- A pair of these joins the two ends of a small equipment chassis inside a dry underwater hull.
- Datum: the face of the front disc. The rear ring's web begins at 147 mm.
- Disc and web each have a clearance hole for one M4 screw on the part's axis; the pair stands 100 mm apart.
- A flat deck, 4 mm thick, lies on top, 5 mm above that axis. Its M4 screws stand at 18 and 128 mm.
- Load: with the chassis held by its ring, up to 1.2 kg of disc, plug and ballast hangs on the far end.
- Indoors, dry air.
- Needed: 120 a year.

With the deck 5 mm above the axis, a 10 mm square bar gives it a flat to lie on and centres the end screws without any machining of the sides. It is sawn to 147 mm from 6061-T6 bar; threads are the only other work, made in a jig.

Strength is no issue. The hanging 1.2 kg gives 11.8 N × 147 mm = 1.7 N m, shared by two bars: about 8 MPa in each at the last deck screw's hole.

Each end has an M4 thread 9.5 mm deep, more than twice the screw's diameter. The deck's threads run right through the bar, which leaves no blind hole to clear of chips. Their nearest edge is 16 mm from the end, so they miss the drill point of the end hole.

The model, in CadQuery:

```python
"""Short rail."""

import cadquery as cq

JOINT_X = (174, 338, 885, 1578, 1767)
FLANGE_W = (4, 4, 14, 14, 4)  # the flange between two hull faces carries the depth load
RING_WEB = 6
DATA_X = JOINT_X[3] + FLANGE_W[3] / 2
RAIL = 10
DISC_T = 4
DISC_IN = 28
DATA_DECK_SCREWS = (1635, 1745)
COARSE = {3: 0.5, 4: 0.7, 6: 1}


def tapped(d, depth):
    """A tapped hole with its drill point, from the origin along +x. It is drawn at its major diameter."""
    pitch = COARSE[d]
    r, core = d / 2, (d - pitch) / 2
    drill_depth = depth + 2 * pitch
    return (
        cq.Workplane("XY")
        .polyline([
            (0, 0),
            (0, r),
            (depth, r),
            (depth, core),
            (drill_depth, core),
            (drill_depth + 0.6 * core, 0),
        ])
        .close()
        .revolve(360, (0, 0, 0), (1, 0, 0))
    )


DATA_RAIL = (DATA_X + DISC_IN + DISC_T, JOINT_X[4] - RING_WEB / 2)

ends = DATA_RAIL
screws = DATA_DECK_SCREWS
length = ends[1] - ends[0]

end_bore = tapped(4, 9.5)

bar = (
    cq.Workplane("XY")
    .box(length, RAIL, RAIL, centered=(False, True, True))
    .faces(">Z")
    .workplane(origin=(0, 0, 0))
    .pushPoints([(x - ends[0], 0) for x in screws])
    .hole(4)
    .cut(end_bore)
    .cut(end_bore.mirror("YZ", (length / 2, 0, 0)))
)

result = bar
```
